Spray tank for a crop-spraying drone, slung under the body between the legs. It carries 30 L of pesticide mix, and the operator should see the level from outside.

Positions are from the middle of its flat top, y aft:

- Four hangers: x = ±94, y = −186 and 206, each with a 12 mm spigot. Each pulls on a 66 mm square pad, whose outer edges lie 19 mm beyond the hanger's centre.
- Filler neck: 70 mm spigot at (0, −168).
- Two suction ports (±20, 0) and a level switch (0, 125): 25 mm spigots.
- Drain neck: 70 mm spigot, underneath at (0, 0).
- Legs leave 330 mm of width at the top; depth at most 320 mm.
- Load: 30 L at 2 g, with sloshing.
- Sun, farm chemicals, 0 to 40 °C; 100 a year.

HDPE resists the chemicals, is translucent enough to show the level, and can be welded to its necks and pads. Plain HDPE turns brittle in the sun, so the grade must be UV-stabilised, and left undyed to show the level. For one large hollow piece at a hundred a year, rotational moulding needs the cheapest tool, so the tank is rotomoulded and its openings are cut afterwards.

The hanger pads set the plan. Their edges reach 225 mm aft and 113 mm sideways, and must lie on flat top inside a 28 mm round, which leads to 516 × 290 mm. At 273 mm deep it holds about 36 L to the brim, so 30 L leaves air above.

The wall is 2.5 mm. Flat sides that thin would bulge, so six panels are sunk 5 mm into the sides and ends, and a bead runs round the parting line. Walls lean 1.5° each way from there to release. There are no baffles, so sloshing has to be tried in flight.

The part in FreeCAD (millimetres):

```python
"""Tank. z = 0 is the parting line, 65 mm below the flat top. The holes' places count from the craft's origin, 40 mm ahead of the tank's middle."""

import math
import FreeCAD as App
import Part
from FreeCAD import Vector

GEAR_Y, BEAM_SPAN = 50, 196
TANK_Y = 40
TANK_W = 290
TANK_L = 516
TANK_UP = 65
TANK_DOWN = 208
TANK_CORNER, TANK_ROUND, TANK_DRAFT, TANK_WALL, TANK_BEAD, TANK_PANEL = 44, 28, 1.5, 2.5, 4, 5
END_PANEL_W, SIDE_PANEL_W, SIDE_PANEL_Y, SCOOP_W, SCOOP_DEEP, SCOOP_IN = 136, 124, 116, 96, 20, 32
PANEL_FLARE, SCOOP_FLARE, BEAD_FLARE = 42, 30, 35
FILLER_Y = -128
FILLER_HOLE = 70
HANGER_X = 94
HANGERS = [(x, GEAR_Y + y) for y in (-BEAM_SPAN, BEAM_SPAN) for x in (-HANGER_X, HANGER_X)]
BOSS_HOLE = 12
PORT_HOLE = 25
PICKUP_X, FLOAT_AT, SUMP_AT = 20, (0, 165), (0, TANK_Y)  # a second neck under the tank is its sump and drain, and holds both strainers
PICKUPS = [(x, TANK_Y) for x in (PICKUP_X, -PICKUP_X)]


def tan(angle):
    return math.tan(math.radians(angle))


def rounded_rectangle(width, length, radius, center):
    x, y = width / 2 - radius, length / 2 - radius
    corners = [(x, y, 0), (-x, y, 90), (-x, -y, 180), (x, -y, 270)]
    arcs = [Part.makeCircle(radius, center + Vector(cx, cy, 0), Vector(0, 0, 1), start, start + 90) for cx, cy, start in corners]
    edges = []
    for arc, following in zip(arcs, arcs[1:] + arcs[:1]):
        edges += [arc, Part.makeLine(arc.Vertexes[-1].Point, following.Vertexes[0].Point)]
    return Part.Wire(edges)


def tapered_block(width, length, radius, height, taper, center=Vector(0, 0, 0)):
    """A rounded rectangle drawn out along z, down if height is negative. It narrows by the taper."""
    narrow = abs(height) * tan(taper)
    return Part.makeLoft([
        rounded_rectangle(width, length, radius, center),
        rounded_rectangle(width - 2 * narrow, length - 2 * narrow, radius - narrow, center + Vector(0, 0, height)),
    ], True, True)


def panel_outline(width, grow, x, y):
    """An upright trapezoid, width wide at its foot and narrower at its top, with all its sides moved out by grow."""
    half = TANK_DOWN + 10
    side = width / 2 + grow / math.cos(math.radians(TANK_DRAFT))
    foot = side + grow * tan(TANK_DRAFT)
    top = side - (2 * half + grow) * tan(TANK_DRAFT)
    z = half + grow
    return Part.makePolygon([
        Vector(x - foot, y, -z),
        Vector(x + foot, y, -z),
        Vector(x + top, y, z),
        Vector(x - top, y, z),
        Vector(x - foot, y, -z),
    ])


def tank_block(inset, sunk=0):
    """sunk: the panels' floor lies this far in, and runs out over the rounds."""
    halves = []
    for way, height in ((1, TANK_UP), (-1, TANK_DOWN)):
        end = way * (height - inset + sunk / 4)
        half = tapered_block(TANK_W - 2 * (inset + sunk), TANK_L - 2 * (inset + sunk), TANK_CORNER - inset - sunk, end, TANK_DRAFT)
        rim = [e for e in half.Edges if abs(e.CenterOfMass.z - end) < 0.01]
        halves.append(half.makeFillet(TANK_ROUND - inset, rim))
    return halves[0].fuse(halves[1]).removeSplitter()


def tank_body(inset):
    """The tank as a solid. Sunk panels and a bead stiffen it."""
    back, cos = TANK_ROUND + 3 * TANK_PANEL, math.cos(math.radians(PANEL_FLARE))
    body = tank_block(inset)
    floor = tank_block(inset, TANK_PANEL)
    for turn, reach, places, width in ((0, TANK_L / 2, [0], END_PANEL_W), (180, TANK_L / 2, [0], END_PANEL_W),
                                       *[(turn, TANK_W / 2, [-SIDE_PANEL_Y, SIDE_PANEL_Y], SIDE_PANEL_W) for turn in (90, 270)]):
        for x in places:
            base = width + 2 * (inset / cos - back * tan(PANEL_FLARE))
            panel = Part.makeLoft([
                panel_outline(base, 0, x, back - reach),
                panel_outline(base, (back + 2) * tan(PANEL_FLARE), x, -reach - 2),
            ], True, True)
            panel = panel.rotated(Vector(0, 0, 0), Vector(0, 0, 1), turn)
            body = body.cut(panel.cut(floor))

    # the scoop in the top's front edge, ahead of the filler
    grow = inset * tan(45 - SCOOP_FLARE / 2)
    scoop = tapered_block(SCOOP_W - SCOOP_DEEP + 2 * grow, 2 * (SCOOP_IN + grow), 8 + grow, 2 * SCOOP_DEEP, -SCOOP_FLARE,
                          Vector(0, -TANK_L / 2, TANK_UP - SCOOP_DEEP - inset))
    body = body.cut(scoop)

    grow = TANK_BEAD - inset / math.cos(math.radians(BEAD_FLARE))
    bead = [tapered_block(TANK_W + 2 * grow, TANK_L + 2 * grow, TANK_CORNER + grow, way * 4 * TANK_BEAD, BEAD_FLARE) for way in (1, -1)]
    return body.multiFuse(bead).removeSplitter()


TANK_HOLES = [((0, FILLER_Y), FILLER_HOLE), *[(at, PORT_HOLE) for at in (*PICKUPS, FLOAT_AT)], *[(at, BOSS_HOLE) for at in HANGERS]]  # in its top


def make_tank():
    tank = tank_body(0).cut(tank_body(TANK_WALL))
    for (x, y), d, z in [*[(*hole, TANK_UP) for hole in TANK_HOLES], (SUMP_AT, FILLER_HOLE, -TANK_DOWN)]:
        tank = tank.cut(Part.makeCylinder(d / 2, 4 * TANK_WALL, Vector(x, y - TANK_Y, z - 2 * TANK_WALL)))
    return tank


result = make_tank()
Part.show(result)
```
